On the open rear deck of a robot, this housing protects the control link and carries the stop button and a key switch, both with M16 x 1 threads 8 mm long and bodies reaching 18 mm in, on its top. From the middle of a 34 mm cable hole in the deck, the battery tray begins 51 mm ahead, the deck ends 73 mm behind, a mast foot begins 30 mm to the left, and two M5 screws come up through the deck 33 mm ahead and behind, 2.5 mm left. Inside goes a 72 x 44 mm module with two M4 screws 60 mm apart, and the right side must open for a lid that carries a 42 mm switch, a 34 mm socket, a lamp and two cable grommets; it stands in rain, and 100 are built a year.

The box stands 3 mm behind the tray and 1 mm beside the mast foot. Stacking the lid's switch, socket and grommets upward keeps its plan to 97 x 53 mm, at a height of 175 mm.

I mill it from a block of 6061-T6. Folded sheet would need added nuts for every thread, and each joint could leak. One pocket, 47 mm deep, opens to the right and leaves walls of 6 mm, enough for six turns of the M16 x 1 threads in the roof.

The pocket's corners have a radius of 12 mm, which suits a stout cutter and leaves metal for the lid's four M3 screws. The floor is 16 mm thick, so the M5 threads from below end blind and let no water in. The 34 mm cable way continues straight through that floor. The module screws to the back wall, facing the opening. Its two M4 threads go right through that wall, so thread locker on the screws must seal them. The box's foot must be bedded in liquid gasket, or rain creeps under it to the holes in the deck.

CAD program (CadQuery, mm):

```python
"""Connector box. x is forward, y to the left, z up; the middle of the deck's cable hole is at x = -201.5, y = -7, and the deck's top at z = 290."""

import cadquery as cq

PITCH = {3: 0.5, 4: 0.7, 5: 0.8, 6: 1, 8: 1.25, 10: 1.5, 12: 1.75, 20: 1.5}  # ISO 261 coarse; M20 is a gland thread
STOP_THREAD = 16
HULL_TOP = 278
DECK_T = 12
DECK_TOP = HULL_TOP + DECK_T
DECK_WAY = 34
DECK_WAY_Y = -7
BOX_X = (-250, -153)
BOX_Y = (-31, 22)
BOX_TOP = 465
BOX_WALL = 6
BOX_FLOOR_T = 16
STOP_X = -182
ARMING_X = -222
LINK_MODULE_Z = 362


def mid(span):
    return (span[0] + span[1]) / 2


def length(span):
    return span[1] - span[0]


def block(xs, ys, zs, radius):
    """A box between spans, its edges along y rounded."""
    return (
        cq.Workplane("XY", origin=(xs[0], ys[0], zs[0]))
        .box(length(xs), length(ys), length(zs), centered=False)
        .edges("|Y")
        .fillet(radius)
    )


def tapped(body, face, origin, points, size, depth, beyond=2.5):
    """A blind metric thread; under it the tap drill goes some pitches beyond it."""
    for d, deep in (
        (size, depth),
        (round(size - PITCH[size] + 0.01, 1), depth + beyond * PITCH[size]),
    ):
        body = body.faces(face).workplane(origin=origin).pushPoints(points).hole(d, deep)
    return body


box_screws = [(-33, 0), (33, 0)]
lid_screws = [(x, z) for x in (BOX_X[0] + 5, BOX_X[1] - 5) for z in (DECK_TOP + 8, BOX_TOP - 5)]

box = block(BOX_X, BOX_Y, (DECK_TOP, BOX_TOP), 3).cut(
    block(
        (BOX_X[0] + BOX_WALL, BOX_X[1] - BOX_WALL),
        (BOX_Y[0], BOX_Y[1] - BOX_WALL),
        (DECK_TOP + BOX_FLOOR_T, BOX_TOP - BOX_WALL),
        12,
    )
)
box = tapped(box, "<Y", (0, BOX_Y[0], 0), lid_screws, 3, 8)
box = tapped(box, "<Z", (mid(BOX_X), mid(BOX_Y), DECK_TOP), box_screws, 5, 10)
box = (
    box.faces(">Y")
    .workplane(origin=(mid(BOX_X), BOX_Y[1], LINK_MODULE_Z))
    .pushPoints([(-30, 0), (30, 0)])
    .hole(4, BOX_WALL)
    .faces("<Z")
    .workplane(origin=(mid(BOX_X), DECK_WAY_Y, DECK_TOP))
    .hole(DECK_WAY, BOX_FLOOR_T)
    .faces(">Z")
    .workplane(origin=(0, mid(BOX_Y), BOX_TOP))
    .pushPoints([(STOP_X, 0), (ARMING_X, 0)])
    .hole(STOP_THREAD, BOX_WALL)
)

result = box
```
